We need the rearmost cross frame of a survey drone's fuselage, 100 a year. It holds the thin plastic hull to shape, props the end of the avionics deck and backs the post for the rear hatch's screw.

Measure from the deck's underside, on the centreline. The deck ends in a tongue 40 mm wide and 3 thick that must rest on the frame, with wiring room above it. The post's foot, 14 wide, stands behind the aft face from 32 to about 66 mm up and needs at least 15 mm of that height to bond. Inside, the hull is about 132 mm wide at 50 up and reaches about 60 down; it tapers aft, its keel rising at about 25°. The hull's rim is 58 up. About 0.2 kg rests on the tongue, so expect 16 N in an 8 g landing. The bay is damp but drained.

The load is tiny; the fit to the hull is what matters. A flat-cut plate has a square edge, and with the keel rising at 25° a 5 mm plate would stand about 2.3 mm off the skin at one face. I sinter the frame in PA12 instead, so its edge is lofted to the hull's taper and the glue line stays thin across the full 5 mm.

The top edge is at 50 mm, below the hull's rim. A window 54 × 22 mm has its lower edge exactly at the deck's underside, so the tongue rests on it. The 6 mm corners leave 42 mm flat for the 40 mm tongue, and wires pass above. Between the window and the top edge 28 mm stays solid, which gives the post's foot 18 mm of height to bond to. Below the deck a 42 mm hole takes weight out of the middle, where nothing bears.

The model, in CadQuery:

```python
"""Stern bulkhead.

The solid has x across, y up and z forward from its aft face; the deck's underside lies at y = -108.
The hull's lines are reckoned with x across, y aft and z up, and the deck's underside at z = -108.
"""

import math
import cadquery as cq

ROOT_X = 320
WING_LEAD, WING_TRAIL = (-67, 0.05), (421, -0.072)
CREST = 0.32  # where a section is thickest
HULL_WALL = 0.8
SEAM, BOND = 0.08, 0.12  # half a glue line between two rims; glue line under a skin
NOSE_Y, STERN_Y = -727, 772
CHINE_LAND = 0.1  # height of the hull's edge behind the wing
STERN_DROOP = (450, 0.28, 50)  # where the chine starts to fall, its final slope, the length of its bend
FRONT_PLAN = ((0, NOSE_Y), (21, -715), (49, -672), (93, -580), (124, -480), (151, -335), (164, -200), (181, -122), (228, -70), (ROOT_X, -51))
REAR_PLAN = ((0, STERN_Y), (22, 760), (46, 718), (86, 636), (124, 535), (149, 470), (186, 424), (240, 405), (ROOT_X, 398))
KEEL_LINE = ((NOSE_Y, -120), (-600, -182), (-450, -230), (-270, -252), (-70, -254), (100, -253), (300, -250), (450, -236), (600, -198), (STERN_Y, -108))
DECK_Z = -105
FLOOR_T = 3
FRAME_Y, FRAME_THICK, FRAME_TOP = 671, 5, -58


def ease(value, start, end):
    t = min(max((value - start) / (end - start), 0), 1)
    return t ** 3 * (10 - 15 * t + 6 * t * t)


def mix(a, b, part):
    return a + (b - a) * part


def batten(points, tangents=None):
    """A fair curve through the points, as a fine table."""
    curve = cq.Edge.makeSpline([cq.Vector(*p) for p in points], tangents and [cq.Vector(*t) for t in tangents], scale=False)
    fine = curve.positions([k / 6000 for k in range(6001)])
    return [p.x for p in fine], [p.y for p in fine]


FRONT_EDGE = batten(FRONT_PLAN, ((1, 0), (1, WING_LEAD[1])))
REAR_EDGE = batten(REAR_PLAN, ((1, 0), (1, WING_TRAIL[1])))
KEEL = batten(KEEL_LINE)


def value_at(table, at):
    along, values = table
    low, high = 0, len(along) - 1
    while high - low > 1:
        middle = (low + high) // 2
        if along[middle] <= at:
            low = middle
        else:
            high = middle
    return mix(values[low], values[high], (at - along[low]) / (along[high] - along[low]))


def chord_y(x, part):
    return mix(WING_LEAD[0] + WING_LEAD[1] * x, WING_TRAIL[0] + WING_TRAIL[1] * x, part)


def nose_curve(run, bluntness):
    """Height from 1 at the crest (run 0) to 0 at a creased rear edge (1)."""
    square = max(1 - run * run, 0)
    return mix(square, (math.sqrt(square + 0.04) - 0.2) / (math.sqrt(1.04) - 0.2), bluntness)


def chine_z(y):
    start, slope, bend = STERN_DROOP
    return -slope * (math.hypot(max(y - start, 0), bend) - bend)


def plan_ends(x):
    """Front and rear edge of the blended fuselage and wing, seen from above."""
    return value_at(FRONT_EDGE, abs(x)), value_at(REAR_EDGE, abs(x))


def body_z(x, y):
    """Height of the belly near the stern."""
    x, (front, back) = abs(x), plan_ends(x)
    crest = chord_y(math.hypot(x, 60 * (1 - ease(x, 0, 200))), CREST)
    run = (y - crest) / (back - crest)
    middle = (y - crest) / (STERN_Y - crest)
    tip = math.tanh((STERN_Y - y) / 14)
    fuselage = (value_at(KEEL, y) - chine_z(y)) * tip * nose_curve(run, 0.6) / nose_curve(middle, 0.6)
    edge = CHINE_LAND * (y - front) / (back - front)
    return chine_z(y) - SEAM - edge + fuselage


def body_point(x, y):
    """A point of the belly, and the outward normal there."""
    def at(u, turn):
        v = mix(*plan_ends(u), turn * turn)
        return cq.Vector(u, v, body_z(u, v))
    front, back = plan_ends(x)
    turn = math.sqrt(min(max((y - front) / (back - front), 0), 1))
    across = at(x + 0.3, turn) - at(x - 0.3, turn)
    along = at(x, min(turn + 2e-4, 1)) - at(x, max(turn - 2e-4, 0))
    return at(x, turn), along.cross(across).normalized()


def frame_edge(x, y):
    """x and z of a cross frame's edge under the belly, less the glue line."""
    p, n = body_point(x, y)
    inset = (HULL_WALL + BOND) / (1 - n.y ** 2)
    return p.x - n.x * inset, p.z - n.z * inset


def hull_contour(z):
    """The frame's outline at height z above its aft face."""
    y = FRAME_Y + FRAME_THICK / 2 - z
    reach = 0
    while y < plan_ends(reach + 1)[1] and body_z(reach + 0.5, y) < FRAME_TOP - 4:
        reach += 0.5
    points = [frame_edge(reach * math.sin(k * math.pi / 48) / math.sin(20 * math.pi / 48), y) for k in range(-20, 21)]
    return (
        cq.Workplane("XY", origin=(0, 0, z))
        .spline(points, parameters=list(range(len(points))))
        .lineTo(points[-1][0], FRAME_TOP)
        .lineTo(points[0][0], FRAME_TOP)
        .close()
        .val()
    )


# A bulkhead whose edge follows the tapering hull.
frame = cq.Workplane(obj=cq.Solid.makeLoft([hull_contour(0), hull_contour(FRAME_THICK)], True))

slot = (
    cq.Workplane("XY", origin=(0, DECK_Z - FLOOR_T + 11, 0))
    .rect(54, 22)
    .extrude(FRAME_THICK)
    .edges("|Z")
    .fillet(6)
)
hole = cq.Workplane("XY", origin=(0, DECK_Z - 32, 0)).circle(21).extrude(FRAME_THICK)

result = frame.cut(slot).cut(hole)
```
